An oil radiator hangs on two tank valves, and this part joins each of its pipes to a valve.

Requirements, with the valve's face as datum:
1. Valve seat to IEC 60076-22-2, DN 80: 150 mm square, 81 mm opening, four M16 bolts on a 160 mm circle towards the corners.
2. The valve holds a ring seal, which needs a flat, smooth face.
3. The radiator's pipe is 88.9 mm outside and 78.9 mm inside, square to the face, and ends 10 mm from it.
4. A jig sets the distance between the two valves' centres during welding, so the pipe needs about 1 mm of sideways freedom.
5. Worst load at the face: 2.5 kNm bending, 5.9 kN shear and 5.1 kN push.
6. The first panel stands 74 mm from the face; nuts and a spanner must fit in front of it.
7. Oil to 105 °C, 2 bar test, outdoor use.
8. 2,000 a year.

Bending decides the thickness. Two bolts 113 mm from the other two carry 2.5 kNm with 11 kN each. From bolt to pipe recess the lever is 34.5 mm, and the plate's corner is about 121 mm wide there. At 18 mm thick that gives 6 × 11,000 × 34.5 / (121 × 18²) = 58 MPa, low for S235, which also welds well. It leaves 56 mm behind the plate for nuts.

The blank is laser-cut from 20 mm plate and faced on both sides to 18, so the seal gets a flat machined face. The four bolt holes are drilled 18, and the bore is 81.

From the back, a recess of 91 × 8 takes the pipe's end. The pipe rests on a shoulder 10 mm from the face and has 1 mm to each side for the jig to use. A fillet weld then closes it from behind. Edges are chamfered 0.5.

The model, in OpenSCAD:

```openscad
// Flange. The sealing face is z = 0.

$fn = 192;
eps = 0.01;

FLANGE = 150;
FLANGE_T = 18;
FLANGE_R = 4;
FLANGE_BORE = 81;
BOLT_CIRCLE = 160;
BOLT_HOLE = 18;
FLANGE_CHAMFER = 0.5;
RECESS_D = 91;  // takes the pipe's end, with play for the jig to set the flange centres
RECESS = 8;

module plate() {
    corner = FLANGE / 2 - FLANGE_R;
    hull()
        for (x = [-corner, corner], y = [-corner, corner])
            translate([x, y, 0]) {
                cylinder(h = FLANGE_T, r = FLANGE_R - FLANGE_CHAMFER);
                translate([0, 0, FLANGE_CHAMFER])
                    cylinder(h = FLANGE_T - 2 * FLANGE_CHAMFER, r = FLANGE_R);
            }
}

// Chamfers the rim of a hole in the face z = 0
module rim_bottom(d) {
    translate([0, 0, -eps])
        cylinder(h = FLANGE_CHAMFER + eps,
                 r1 = d / 2 + FLANGE_CHAMFER + eps, r2 = d / 2);
}

// Chamfers the rim of a hole in the face z = FLANGE_T
module rim_top(d) {
    translate([0, 0, FLANGE_T - FLANGE_CHAMFER])
        cylinder(h = FLANGE_CHAMFER + eps,
                 r1 = d / 2, r2 = d / 2 + FLANGE_CHAMFER + eps);
}

module through_hole(d) {
    translate([0, 0, -eps])
        cylinder(h = FLANGE_T + 2 * eps, d = d);
}

difference() {
    plate();

    // Bore and recess
    through_hole(FLANGE_BORE);
    rim_bottom(FLANGE_BORE);
    translate([0, 0, FLANGE_T - RECESS])
        cylinder(h = RECESS + eps, d = RECESS_D);
    rim_top(RECESS_D);

    // Bolt holes
    for (a = [45 : 90 : 315])
        rotate([0, 0, a])
            translate([BOLT_CIRCLE / 2, 0, 0]) {
                through_hole(BOLT_HOLE);
                rim_bottom(BOLT_HOLE);
                rim_top(BOLT_HOLE);
            }
}
```
